- Lifts one corner of a 1.23 kg quadcopter; turns anticlockwise seen from above.
- Thrust: 3 N in hover, at least 6 N at full throttle. The motor gives 0.11 N m at 21,000 rpm.
- Datum: the motor's flat seat, 13 mm across, z = 0 upward. A 5 mm shaft ends 12.7 mm above it. A lock nut, 5.4 mm high with an 11.6 mm flange, clamps the hub.
- The nearest fixed structure at blade height is 90 mm from the axis.
- Our moulding press fills no wall under 1 mm.
- Labs and dry outdoor air, with the odd knock. 1,000 a year.

A knock should not shatter a blade, so I mould it in polycarbonate.

A 152 mm disc keeps 14 mm from the structure and needs about 70 W of ideal power for 6 N, against 240 W at the shaft. Three blades have 76 mm pitch, with the slope capped at 0.45 near the hub.

At full speed a blade of about 1 g, centred at 35 mm, pulls 180 N. That is some 11 MPa in the root, which has a 0.8 mm fillet. Thickness falls to 1.05 mm at the tip, about as thin as the press allows. The tail is bevelled to a 0.5 mm land. This costs some power against a thinner blade.

The hub is 7 mm high, so the nut gets its full thread on the shaft. Its bore is 5.1 mm. Three pockets from below leave walls of about 1.2 mm, near the blades' thickness, which limits sink.

CAD program (build123d, mm):

```python
"""Propeller CCW."""

import math
from build123d import *

PROP_D, PROP_PITCH, BLADES = 152, 76, 3
HUB_D, HUB_H, HUB_BORE, HUB_POCKET = 13, 7, 5.1, (4.5, 1.5, 4.5)  # pocket: radius, width, depth
BLADE_CAMBER, BLADE_MAX_SLOPE, ROOT_FILLET = 0.04, 0.45, 0.8
BLADE_WALL, BLADE_LAND, BLADE_BEVEL, BLADE_NOSE = 1, 0.5, 0.45, 0.5  # the least wall that fills, the tail's land and bevel, the nose's radius
BLADE = [(4, 7.4, 0, 3.3, 3.2), (10, 8.6, 0.2, 3.3, 2.4), (20, 12, 0.5, 3.3, 1.7), (30, 13.6, 1.2, 3.5, 1.4), (40, 13.2, 2, 3.6, 1.25), (50, 11.2, 2.5, 3.5, 1.15),
         (60, 8.6, 2.2, 3.2, 1.1), (69, 6, 1.2, 2.8, 1.1), (PROP_D / 2, 3.6, 0, 2.4, 1.05)]  # radius, width, lead, height, thickness
DRAFT = 1


def outline(corners):
    """A polygon of corners (x, y) or (x, y, radius)."""
    with BuildSketch() as sketch:
        with BuildLine():
            Polyline([c[:2] for c in corners], close=True)
        make_face()
        for x, y, radius in (c for c in corners if len(c) > 2 and c[2]):
            fillet(sketch.vertices().sort_by_distance((x, y, 0))[0], radius)
    face = sketch.face()
    return face if face.normal_at().Z > 0 else -face


def turned(corners, mode=Mode.ADD):
    """Revolves a profile of (radius, z) about the z axis."""
    with BuildSketch(Plane.XZ) as section:
        add(outline(corners))
    revolve(section.sketch, Axis.Z, mode=mode)


def blade_point(row, across, hand, depth=0):
    """A point of a blade's aerofoil: across runs from -0.5 (trailing edge) to 0.5 (nose); depth is measured up from the camber line."""
    radius, width, lead, height, _ = row
    slope = min(PROP_PITCH / (2 * math.pi * radius), BLADE_MAX_SLOPE)
    return Vector(radius, hand * (lead + across * width), height + across * width * slope + BLADE_CAMBER * width * (1 - 4 * across ** 2) + depth)


def aerofoil(row, hand):
    """A round nose, thickest a third of the way back, and a tail that is bevelled down to its land."""
    _, width, _, _, thickness = row
    steps, body, skin = [k / 10 for k in range(-10, 11)], 1 - BLADE_BEVEL / width, []
    for t in steps:
        depth = BLADE_WALL * math.tanh(abs(t) * math.sqrt(8 * BLADE_NOSE * body * width) / BLADE_WALL) + 2.6 * (thickness - BLADE_WALL) * abs(t) * (1 - t ** 2)
        skin.append(blade_point(row, 0.5 - body * t ** 2, hand, math.copysign(depth / 2, t)))
    with BuildLine() as section:
        add(Edge.make_spline(skin, parameters=steps))
        Polyline(skin[-1], *(blade_point(row, -0.5, hand, side * BLADE_LAND / 2) for side in (1, -1)), skin[0])
    return section.wire()


def hub_pockets():
    with BuildSketch() as sketch:
        for k in range(BLADES):
            SlotArc(CenterArc((0, 0), HUB_POCKET[0], 360 / BLADES * k + 35, 50, mode=Mode.PRIVATE), HUB_POCKET[1])
    return sketch.sketch


hand = 1

sections = [aerofoil(row, hand) for row in BLADE]
blade = Solid.make_loft(sections)
with BuildPart() as prop:
    turned([(0, 0), (HUB_D / 2, 0), (HUB_D / 2 - 0.1, HUB_H), (0, HUB_H)])
    with PolarLocations(0, BLADES):
        add(blade)
    fillet([e for e in prop.faces().filter_by(GeomType.CONE).edges() if 0.1 < (e @ 0.5).Z < HUB_H - 0.1 and e.geom_type != GeomType.LINE], ROOT_FILLET)
    Hole(HUB_BORE / 2)
    extrude(hub_pockets(), HUB_POCKET[2], dir=(0, 0, 1), taper=DRAFT, mode=Mode.SUBTRACT)

result = prop.part
```
